A motor shaft is gripped in a gearbox's input hub by an outer clamp. It must come loose again for service. The datum is the shaft axis and the clamp's middle plane.

- Hub: 26 mm outside and 22 bore, slit lengthwise on two opposite sides, 2.5 wide. The clamp sits between a shoulder and a circlip 18.1 apart.
- The clamp must not turn out of line with the slits.
- Torque to hold: 14.34 N m, both ways, without slip.
- Speed: 3,000 rpm, at most 4,000, so it must run in balance.
- Tool access: one 16 mm hole in the housing. Its axis lies in the middle plane, square to the slits' plane, and passes 18.5 from the shaft axis.
- The pocket round it is 92 across.
- Yearly need: 2,000.

One screw must close the clamp from one side, so I choose a ring with a single 1.5 mm slit, turned in C45 and blackened. It is 60 across and 18 wide.

An M8 screw of grade 12.9 lies on the access hole's axis, 18.5 from the shaft; an 8.8 would yield at the torque below. At 43 N m it pulls about 43 / (0.18 x 0.008) = 30 kN. With friction of 0.1 on 22 mm that grips 66 N m, before the force lost in bending collar and hub; 14.34 is needed. The head sits in a 14 mm wide pocket, with a 2 mm cheek left at each side, and the thread lies beyond the slit.

Seat and slit remove steel on one side, so a flat at 27.5 from the axis, opposite, restores balance. From that flat a 2 mm hole runs through to the bore. A pin in it reaches into the hub's slit and keeps both slits in line.

The model, in build123d:

```python
"""Clamp collar."""

import math
from build123d import *

LEAD = 0.5  # lead-in chamfer
HUB_CLAMP_D = 26
CLAMP_D = 60
CLAMP_W = 18
CLAMP_SLIT_W = 1.5
CLAMP_HOLE = 8.4
CLAMP_SEAT, CLAMP_SEAT_W = 15.5, 14  # 180 mm2 of the ring are left beside the screw's head: 30 kN, from 43 N m on the key, pulls 167 MPa in them, and bending adds to it
CLAMP_FLAT = 27.5  # opposite the slit; balances seat, slit and screw
CLAMP_PIN_D, CLAMP_PIN_L = 2, 16  # flush with the flat; its tip runs in the hub's slit, and keeps both slits in line
ACCESS_X = 18.5
CLAMP_OUTSIDE = [(CLAMP_D, -CLAMP_W / 2, LEAD), (CLAMP_D, CLAMP_W / 2, LEAD)]
CLAMP_INSIDE = [(HUB_CLAMP_D, -CLAMP_W / 2, LEAD), (HUB_CLAMP_D, CLAMP_W / 2, LEAD)]
HANGING = (Align.CENTER, Align.CENTER, Align.MAX)


def polar(radius, angle):
    return radius * math.cos(math.radians(angle)), radius * math.sin(math.radians(angle))


def top_plane(x, y, z):
    """A plane square to the clamp screw, its normal along +y, toward the screw's head."""
    return Plane((x, y, z), x_dir=(1, 0, 0), z_dir=(0, 1, 0))


def side_plane(angle, out, z):
    """A plane that faces outward at that angle, its x along the axis."""
    return Plane((*polar(out, angle), z), x_dir=(0, 0, 1), z_dir=(*polar(1, angle), 0))


def half_section(outside, inside=None):
    """The section of a turned piece; without an inside it is solid."""
    points = outside + (inside or [(0, outside[0][1]), (0, outside[-1][1])])[::-1]
    with BuildSketch(Plane.XZ) as section:
        Polygon(*[(d / 2, z) for d, z, *_ in points], align=None)
        for d, z, edge in (p for p in points if len(p) == 3):
            corner = section.vertices().sort_by_distance((d / 2, z, 0))[0]
            chamfer(corner, edge) if edge > 0 else fillet(corner, -edge)
    return section.sketch


with BuildPart() as collar:
    revolve(half_section(CLAMP_OUTSIDE, CLAMP_INSIDE), Axis.Z)
    with BuildSketch():
        Rectangle(CLAMP_D, CLAMP_SLIT_W, align=(Align.MIN, Align.CENTER))
        with Locations((-CLAMP_FLAT, 0)):
            Rectangle(CLAMP_W, CLAMP_D, align=(Align.MAX, Align.CENTER))
    extrude(amount=CLAMP_W, both=True, mode=Mode.SUBTRACT)
    with BuildSketch(top_plane(ACCESS_X + CLAMP_D / 2, CLAMP_SEAT, 0)):
        SlotCenterToCenter(CLAMP_D, CLAMP_SEAT_W)  # seat for the screw's head, between two cheeks
    extrude(amount=CLAMP_D, mode=Mode.SUBTRACT)
    with Locations(side_plane(180, CLAMP_FLAT, 0)):
        Hole(CLAMP_PIN_D / 2, CLAMP_PIN_L)
    with Locations(top_plane(ACCESS_X, CLAMP_SEAT, 0)):
        Cylinder(CLAMP_HOLE / 2, CLAMP_SEAT, align=HANGING, mode=Mode.SUBTRACT)
        Hole(8 / 2, CLAMP_D)  # M8 beyond the slit

result = collar.part
```
